At each end of the rod that drives a robot's upper arm, a pin passes through a fork and a roller bearing; this part fills the far side of that joint and clamps the bearing's inner ring against the pin's shoulder. Measured from the rod's middle plane, the ring ends at 19 mm, the fork's cheek runs from 33 to 63 mm with a 50 mm bore, and the pin's 40 mm shank ends at 45 mm with an M12 thread in its tip. In an emergency stop the cheek passes about 50 kN through this part to the pin. It must come out for service in a wet plant, and 800 are needed a year.

The cheek's bore is 50 mm and the pin's shank 40 mm, so the part is a sleeve between them with a 5 mm wall. It is turned from 42CrMo4, because it carries half the rod's force: 50 kN over the 40 × 26 mm of shank inside it is 48 MPa on average. The pressure is several times higher at the pin's end, since the cheek's middle lies 3 mm beyond it.

The body is 0.04 mm under the cheek's bore and its socket 0.04 mm over the shank. It slides in by hand, yet leaves little play. From flange to tip it measures 44 mm, so the tip reaches the ring as the flange reaches the cheek.

The socket is 28 mm deep and ends 2 mm beyond the pin. The M12 screw therefore pulls on the ring and never bottoms on the shank. Its head bears on an 84 mm flange, 7 mm thick, which also covers the mouth of the bore.

The part in CadQuery (millimetres):

```python
"""Pin sleeve."""

import math
import cadquery as cq

PLAY = 0.02
CLEAR = {4: 4.5, 5: 5.5, 6: 6.6, 8: 9, 10: 11, 12: 13.5, 16: 17.5, 20: 21, 24: 25}
LUG_OUT = 63
PIN_SLEEVE = [(CLEAR[12] / 2, -LUG_OUT - 7), (42, -LUG_OUT - 7, 1.5), (42, -LUG_OUT), (25 - PLAY, -LUG_OUT), (25 - PLAY, -19, 1), (20 + PLAY, -19, 0.5),
              (20 + PLAY, -47), (CLEAR[12] / 2, -47)]


def chamfered(profile):
    """The points of a lathe profile (radius, z, chamfer)."""
    points = []
    for k, (r, z, *edge) in enumerate(profile):
        if not edge:
            points.append((r, z))
        for other in (profile[k - 1], profile[(k + 1) % len(profile)]) if edge else ():
            share = edge[0] / math.dist((r, z), other[:2])
            points.append((r + (other[0] - r) * share, z + (other[1] - z) * share))
    return points


def turned(profile):
    return cq.Workplane("XZ").polyline(chamfered(profile)).close().revolve(360, (0, 0), (0, 1))


result = turned(PIN_SLEEVE)
```
